A mower's track idler turns on an M20 bolt, on two 6204 bearings (20 × 47 × 14 mm, inner rings 28.6 mm outside) that sit against shoulders 12 mm apart in a hub with a 41 mm bore between them. The bolt also passes a 64 mm wide fork, centred in an 88 mm wide beam whose S355 steel sides have open slots 20.5 mm wide for the bolt, and clamps the whole stack with up to 40 kN. One part has to keep the inner rings apart and fill the gap on each side of the fork, in mud and water; with three places on each of two idlers, 1200 are needed a year.

Both jobs come out at the same length: 12 mm between the bearing shoulders, and (88 − 64) / 2 = 12 mm beside the fork. One plain ring therefore serves all three places on an axle.

It is turned from free-cutting steel bar, which suits 1200 short rings a year, and zinc plated against the wet. The bore is 20.3 mm, so it slips over the bolt. The outside is 28 mm, just inside the inner ring's 28.6 mm, so the ring presses on the part that stands still and never touches the seal. It also clears the hub's bore by 6.5 mm all round.

Chamfers of 0.5 mm leave a contact face from 21.3 to 27 mm, or 216 mm². At 40 kN that is 185 MPa.

That holds on the fork. On the beam, the slot leaves only 75 mm² of the face, and the pressure is 533 MPa. A clamped steel face carries about 1.4 times its tensile strength before it creeps: 1.4 × 470 = 658 MPa for the beam's S355, and 1.4 × 460 = 644 MPa for the ring, provided that its bar is cold drawn. The ring therefore holds beside the slot too, with a fifth in hand.

CAD program (FreeCAD, mm):

```python
"""Bearing spacer."""

import FreeCAD as App
import Part
from FreeCAD import Vector

HUB_W = 40
WHEEL_SEAT_L = 14
AXLE_D = 20
SPACERS = {"Bearing spacer": HUB_W - 2 * WHEEL_SEAT_L}  # lengths


def ring(d, bore, length, edge=0.5):
    """Half section of a chamfered ring."""
    r, b = d / 2, bore / 2
    return [(b + edge, 0), (r - edge, 0), (r, edge), (r, length - edge), (r - edge, length), (b + edge, length), (b, length - edge), (b, edge)]


def turned(profile):
    """Revolves corners (radius, z) about z."""
    points = [Vector(r, 0, z) for r, z in profile]
    face = Part.Face(Part.makePolygon(points + points[:1]))
    return face.revolve(Vector(0, 0, 0), Vector(0, 0, 1), 360)


def spacer(name):
    return turned(ring(28, AXLE_D + 0.3, SPACERS[name]))


result = spacer("Bearing spacer")
Part.show(result)
```
